The shoulder of a welding robot is a level barrel with a servo motor inside. Its open end needs a removable cover.

Measured from the barrel's machined end face, on its axis:

- The barrel is 198 mm across at this end. Its mouth is 184 mm, narrowed to 170 mm by a boss at each screw.
- Four M5 threads, 12 mm deep, lie on a 184 mm circle, 90° apart.
- A gasket between the two is 0.8 mm thick when squeezed.
- The motor's encoder, 135 mm across, stands out of the barrel. Its sockets end 24 mm beyond the face, and the leads need room to bend behind them.
- The screws must go in from the end, and their heads must not stand out to catch hoses.
- Welding spatter, dust and splashes. No load but knocks.
- 400 a year.

The screw circle lies close to the barrel's edge, so on a plain flange the heads would stand free, where hoses catch. I keep the cap at 198 mm across and sink the screws into its side.

It is a sand-cast A356 cup, 55 mm long with a 5 mm end wall. That leaves 50 mm inside, so the leads have 26 mm beyond the sockets in which to turn. The sides have 1.45° of draft outside and 1.1° inside, and the outer corner is rounded to 20 mm.

At each screw a slot 12 mm wide is milled down from the end until 10 mm of metal remains. The screw's head sits at the bottom, inside the cap's outline. The wall alone is about 6.5 mm thick at the rim, so a slot there would break through; the core leaves a pillar of 20 mm or more round each screw to close it in.

The rim is faced for the gasket, and the cap is tumbled and painted.

The model, in build123d:

```python
"""Shoulder cap. z = 0 is its faced rim, 0.8 mm (the gasket) off the barrel's end face; +z points away from the barrel."""

import math
from collections import namedtuple
from build123d import *

STOCK = 3
DRAFT = 1.5
PRINT = 20
PITCH = {3: 0.5, 4: 0.7, 5: 0.8, 6: 1, 8: 1.25, 10: 1.5, 12: 1.75, 16: 2}
CLEAR = {3: 3.4, 4: 4.5, 5: 5.5, 6: 6.6, 8: 9, 10: 11, 16: 18}
COVER_WALL = 5
SHOULDER_CAP = (198, 55, 184, 5)
CAP_FLANGE, CAP_ROUND = 10, 20
Facing = namedtuple("Facing", "name face w h r island", defaults=(0,))
Pocket = namedtuple("Pocket", "name face w h r depth")
Holes = namedtuple("Holes", "name face spots kind d depth seat pitch", defaults=(None, None))  # seat: a counterbore


def on_z(z, x=0, y=0, way=1):
    return Plane((x, y, z), x_dir=(1, 0, 0), z_dir=(0, 0, way))


def polar(r, angle):
    return r * math.cos(math.radians(angle)), r * math.sin(math.radians(angle))


def ring(pcd, n, start=0):
    return [polar(pcd / 2, start + 360 * k / n) for k in range(n)]


def round_face(name, face, d, island=0):
    return Facing(name, face, d, d, d / 2, island)


PORT_THREAD = 14


def cap_cuts(d, length, pcd, screw):
    """A barrel cap's land, the scallops that sink its screws, and their holes."""
    scallops = [Pocket("screw scallop", Plane(Rot(0, 0, a) * Pos(pcd / 2 + 6, 0, length)), 24, 12, 6, length - CAP_FLANGE) for a in range(0, 360, 90)]
    return round_face("rim", on_z(0, way=-1), d + 2), scallops, Holes("cap screws", on_z(CAP_FLANGE), ring(pcd, 4), "drill", CLEAR[screw], CAP_FLANGE)


def outline(points):
    """A face through the points (x, y) or (x, y, corner radius)."""
    area = sum(a[0] * b[1] - b[0] * a[1] for a, b in zip(points, points[1:] + points[:1]))
    with BuildSketch() as sketch:
        Polygon(*[p[:2] for p in (points if area > 0 else points[::-1])], align=None)
        for x, y, radius in (p for p in points if len(p) > 2):
            fillet(sketch.vertices().sort_by_distance((x, y, 0))[0], radius)
    return sketch.face()


def slab(w, h, r):
    """A rectangle with round corners, which may close to a slot or a circle."""
    with BuildSketch() as sketch:
        if w == h == 2 * r:
            Circle(r)
        elif min(w, h) == 2 * r:
            SlotOverall(max(w, h), 2 * r, rotation=0 if w > h else 90)
        else:
            RectangleRounded(w, h, r)
    return sketch.face()


def disc(d):
    return slab(d, d, d / 2)


def prism(sketch, plane, height, taper=0, mode=Mode.ADD):
    return extrude(plane * sketch, height, dir=plane.z_dir, taper=taper, mode=mode)


def turned(profile, plane=Plane.XY, mode=Mode.ADD):
    """Revolves the points (diameter, height) or (diameter, height, corner radius) about the plane's normal."""
    section = Plane(plane.origin, plane.x_dir, -plane.y_dir) * outline([(d / 2, *rest) for d, *rest in profile])
    return revolve(section, Axis(plane.origin, plane.z_dir), mode=mode)


def face_off(*facings):
    for f in facings:
        area = slab(f.w, f.h, f.r)
        prism(area - disc(f.island) if f.island else area, f.face, 3 * STOCK, mode=Mode.SUBTRACT)


def pocket(*pockets):
    for p in pockets:
        prism(slab(p.w, p.h, p.r), p.face, -p.depth, mode=Mode.SUBTRACT)


def pilot_hole(h):
    """Diameter and depth of the drilling under a thread or a reamed hole."""
    if h.kind == "ream":
        return round(h.d - 0.2, 1), h.depth + 1
    pitch = h.pitch or PITCH[h.d]
    return h.d - pitch, h.depth + 3 * pitch * (h.kind == "tap")


def drill(*patterns):
    for h in patterns:
        sunk = h.seat[1] if h.seat else 0
        full = sunk + PORT_THREAD if h.kind == "port" else h.depth
        profile = [(0, 0)] + ([(h.seat[0], 0), (h.seat[0], -sunk)] if h.seat else []) + [(h.d, -sunk), (h.d, -full)]
        if h.kind in ("tap", "ream", "port"):
            core, depth = pilot_hole(h)
            profile += [(core, -full), (core, -depth), (0, -depth - core / 2 * math.tan(math.radians(20)))]
        else:
            profile += [(0, -full)]
        tool = turned(profile, mode=Mode.PRIVATE)
        add([place * tool for place in spots(h)], mode=Mode.SUBTRACT)


def spots(holes, lift=0):
    """The places of a pattern's holes, lifted off its face."""
    return [holes.face.location * Pos(u, v, lift) for u, v in holes.spots]


def cap_outside(d, length, *_):
    return round_piece([(0, -STOCK), (d, -STOCK), (d - 2 * length * math.tan(math.radians(DRAFT)), length - 1, CAP_ROUND), (0, length)])


def cap_core(d, length, pcd, _):
    top = length - COVER_WALL
    with BuildPart() as core:
        turned([(0, -STOCK), (d - 13, -STOCK), (d - 15, top - 1, CAP_ROUND - COVER_WALL), (0, top)])
        with PolarLocations(pcd / 2, 4), Locations((0, 0, -STOCK)):
            Cone(10, 11, length, align=(Align.CENTER, Align.CENTER, Align.MIN), mode=Mode.SUBTRACT)
        prism(disc(d - 13), on_z(-STOCK, way=-1), PRINT, 5)
    return core.part


def round_piece(profile):
    with BuildPart() as piece:
        turned(profile)
    return piece.part


sizes = SHOULDER_CAP

rim, scallops, holes = cap_cuts(*sizes)
with BuildPart() as cap:
    add(cap_outside(*sizes))
    add(cap_core(*sizes), mode=Mode.SUBTRACT)
    face_off(rim)
    pocket(*scallops)
    drill(holes)

result = cap.part
```
